Between the arm's slider and the upright module of a cartesian robot we need a joining piece that sets the two square.

Origin in the middle of the slider's face: x up, y along the arm, z outward.

- The slider offers two wings, x = ±53 to ±62, 140 long. M4 threads at x = ±57.5, y = ±60; 4 mm dowels at x = ±57.5, y = 0.
- The upright module's flat back covers y = ±45 and runs past in x. M5 threads at x = ±50, y = ±36; 4 mm dowels, standing 5.5 out, at x = ±48, y = 15.
- Dowel distances may scatter.
- At the end of travel a cap's tab enters 15 mm under the edge at y = −70, within x = ±27, up to z = 1.7.

The module is fitted to this piece first. Worst load: 1,100 N along x, 72 mm out from the wings. 500 a year.

Screws go in from both sides here, and each set must be out of the other's way. In a 10 mm plate of 6061-T6 the M5 heads sink 5.5 mm into the slider's side and the M4 heads 5.5 mm into the module's side. The M4 screws at y = ±60 stand beside the module, so they can be tightened with it in place.

The load gives each M4 screw 1,100 × 72 / 115 / 2 = 344 N.

The plate is 126 × 140 mm, milled on both sides. On the module's side two bands are cut 1 mm deep, so the module bears on the outer lands and a 6 mm middle strip. Each dowel pair meets a reamed hole and a slot.

A pocket 66 mm wide, 17 mm long and 3 mm deep passes over the cap's tab with 1.3 mm to spare. Eight more M4 holes are spare.

The part in CadQuery (millimetres):

```python
"""Adapter."""

import cadquery as cq

SIDES = (-1, 1)
CLEAR = {3: 3.4, 4: 4.5, 5: 5.5, 6: 6.6}  # ISO 273, medium
COUNTERBORE = {3: 6, 4: 7.5, 5: 9.5, 6: 10.5}
LEAD_IN = 0.4  # chamfer at the mouth of each seat and dowel hole
DOWEL_SLOT = 1


def pairs(points):
    """Each point and its image across x = 0."""
    return [(side * p[0], *p[1:]) for p in points for side in SIDES]


SLIDER = 140
WING = (53, 62)
ADAPTER_T = 10
WING_MIDDLE = sum(WING) / 2
ADAPTER_SCREWS, ADAPTER_SPARES = (pairs([(WING_MIDDLE, end * y) for end in SIDES]) for y in (60, 49))
ADAPTER_RELIEFS, ADAPTER_RELIEF = [(-41.5, -3), (3, 41.5)], 1
ADAPTER_NOTCH, ADAPTER_NOTCH_DEEP = (33, 17), 3  # half width and length; passes over the Y cap's tab
COLUMN_SCREWS, COLUMN_DOWELS = pairs([(50, -36), (50, 36)]), pairs([(48, 15)])
ADAPTER_DOWELS = pairs([(WING_MIDDLE, 0)])
SINK = 5.5  # depth of the counterbores
DOWEL = 4
NOTCH_R = 5.5


def dowel_slot(point, inward):
    """The slot of a pair, with its lead-in."""
    plane = cq.Plane(origin=point, xDir=(1, 0, 0), normal=inward)
    slot = cq.Workplane(plane).slot2D(DOWEL_SLOT + DOWEL, DOWEL).extrude(ADAPTER_T)
    width = DOWEL + 2 * LEAD_IN
    mouth = cq.Workplane(plane).slot2D(DOWEL_SLOT + width, width).extrude(LEAD_IN, taper=45)
    return slot.union(mouth)


top = cq.Workplane("XY", origin=(0, 0, ADAPTER_T))
bottom = cq.Workplane(cq.Plane(origin=(0, 0, 0), xDir=(1, 0, 0), normal=(0, 0, -1)))

adapter = cq.Workplane("XY").rect(126, SLIDER).extrude(ADAPTER_T).edges("|Z").fillet(2)

for low, high in ADAPTER_RELIEFS:
    adapter = adapter.cut(
        cq.Workplane("XY", origin=(low, -SLIDER / 2, ADAPTER_T - ADAPTER_RELIEF))
        .box(high - low, SLIDER, ADAPTER_RELIEF, centered=False)
    )

half, depth = ADAPTER_NOTCH
adapter = adapter.cut(
    cq.Workplane("XY", origin=(0, -SLIDER / 2, 0))
    .rect(2 * half, 2 * depth)
    .extrude(ADAPTER_NOTCH_DEEP)
    .edges("|Z")
    .fillet(NOTCH_R)
)

adapter = (
    adapter.copyWorkplane(top)
    .pushPoints(ADAPTER_SCREWS + ADAPTER_SPARES + pairs([(26, -49), (26, 49)]))
    .cboreHole(CLEAR[4], COUNTERBORE[4], SINK)
    .copyWorkplane(bottom)
    .pushPoints(COLUMN_SCREWS)
    .cboreHole(CLEAR[5], COUNTERBORE[5], SINK)
)

# Each pair of dowels goes into a reamed hole, and a slot that points at it
adapter = (
    adapter.copyWorkplane(bottom)
    .pushPoints(ADAPTER_DOWELS[:1])
    .cskHole(DOWEL, DOWEL + 2 * LEAD_IN, 90)
    .copyWorkplane(top)
    .pushPoints(COLUMN_DOWELS[:1])
    .cskHole(DOWEL, DOWEL + 2 * LEAD_IN, 90)
    .cut(dowel_slot((*ADAPTER_DOWELS[1], 0), (0, 0, 1)))
    .cut(dowel_slot((*COLUMN_DOWELS[1], ADAPTER_T), (0, 0, -1)))
)

result = adapter
```
